While an assembler screws a 1.5 kg power supply to the rear panel of a graphics enclosure, something has to bear it at the right height and sideways position. Datum: middle of the case's lower rear edge; x right, y forward, z up, in mm.

- The supply's underside is at z 61, from x -83 to 3 and y 2.2 to 142.2. It comes down from above.
- The floor's upper face is at z 1.2, with 2.9 fixing holes at (-81, 25) and (-81, 127). It is flat only as far left as x -87.8, where it starts to bend up into the case's side.
- A circuit board with its top at z 21.6 covers the floor to the right of x -66. It is slid in below this part, from the right, with sockets that pass up to z 41.5.
- One board screw, at (-61, 72), is driven from above after this part is in place.
- The left side cover's inner face is at x -97.8.

It stays inside the closed case. 20,000 a year.

The floor is free only to the left of the board, so this is a bracket with its legs on one side and a shelf that reaches over. The legs are 19.5 mm wide and end 2 mm from the board. The shelf is 79.5 x 88 mm, under the middle of the supply.

The supply's weight acts 28 mm beyond the legs. With the rivets 13 mm inside that edge, they hold 14.5 x 28 / 13 = 31 N, or 16 N each. The shelf's side flanges are 18 mm deep at the legs and taper to 8 at the tip. Their lowest edge is at z 43, so the board's sockets pass below.

A tab lanced up from the shelf stops the supply sideways with 0.2 mm of play. A 12 mm hole lets the screwdriver through to the board.

It is never seen, so I stamp it from 1.0 mm galvanised steel in a progressive die and leave it unpainted.

CAD program (CadQuery, mm):

```python
"""Supply support. A shelf that reaches over the board; the supply rests on it, against a tab, while it is screwed on."""

import cadquery as cq

SKIN = 1.2
WALL = 1.0
PLAY = 0.2
RIVET_HOLE = 2.7
LANCE_W, LANCE_L = 7, 10
ATX_AT = (-83, 61)
SUPPORT_X, SUPPORT_Y, SUPPORT_LEG, SUPPORT_FOOT, SUPPORT_ARM = (-87.5, -8), (32, 120), 19.5, 14, (18, 8)
SUPPORT_STOP, DRIVER_HOLE = (ATX_AT[0] - PLAY - WALL / 2, 50), 12
SUPPORT_RIVETS = [(SUPPORT_X[0] + 6.5, y + way * SUPPORT_FOOT / 2) for y, way in zip(SUPPORT_Y, (-1, 1))]
SHELF_POST = (-61, 72)  # its screw is driven through the supply support

(left, right), (rear, front), top = SUPPORT_X, SUPPORT_Y, ATX_AT[1]
middle = (rear + front) / 2
bend = 2 * WALL  # outer radius
toe = rear + WALL - SUPPORT_FOOT

# Half of the bent sheet: shelf, leg and foot, mirrored to the other side
support = (
    cq.Workplane("YZ", origin=(left, 0, 0))
    .moveTo(middle, top)
    .lineTo(rear + bend, top)
    .tangentArcPoint((rear, top - bend), relative=False)
    .lineTo(rear, SKIN + bend)
    .tangentArcPoint((rear - WALL, SKIN + WALL), relative=False)
    .lineTo(toe, SKIN + WALL)
    .lineTo(toe, SKIN)
    .lineTo(rear - WALL, SKIN)
    .tangentArcPoint((rear + WALL, SKIN + bend), relative=False)
    .lineTo(rear + WALL, top - bend)
    .tangentArcPoint((rear + bend, top - WALL), relative=False)
    .lineTo(middle, top - WALL)
    .close()
    .extrude(right - left)
    .mirror("XZ", (0, middle, 0), union=True)
)

# Side view: a leg at the left, an arm that tapers to the right
side = (
    cq.Workplane("XZ", origin=(0, middle, 0))
    .polyline([
        (left - WALL, 0),
        (left + SUPPORT_LEG, 0),
        (left + SUPPORT_LEG, top - SUPPORT_ARM[0]),
        (right, top - SUPPORT_ARM[1]),
        (right, top + WALL),
        (left - WALL, top + WALL),
    ])
    .close()
    .extrude(front - rear, both=True)
    .edges("|Y").edges(">>Z[-2]").fillet(1.5)
    .edges("|Y").edges(">>Z[1]").fillet(5)
)
support = support.intersect(side).edges("|Z").edges("<Y or >Y").fillet(1.5)

# The tab, cut from the shelf and bent upright
stop = cq.Workplane("XY", origin=(*SUPPORT_STOP, top - WALL))
support = (
    support
    .cut(stop.box(LANCE_L, LANCE_W, WALL, centered=(False, True, False)))
    .union(stop.box(WALL, LANCE_W, LANCE_L + WALL / 2, centered=(True, True, False)))
)

# Holes for the screwdriver and the rivets
driver_hole = (
    cq.Workplane("XY").workplane(offset=top)
    .pushPoints([SHELF_POST])
    .circle(DRIVER_HOLE / 2)
    .extrude(2 * SKIN, both=True)
)
rivet_holes = (
    cq.Workplane("XY").workplane(offset=SKIN)
    .pushPoints(SUPPORT_RIVETS)
    .circle(RIVET_HOLE / 2)
    .extrude(2 * SKIN, both=True)
)

result = support.cut(driver_hole).cut(rivet_holes)
```
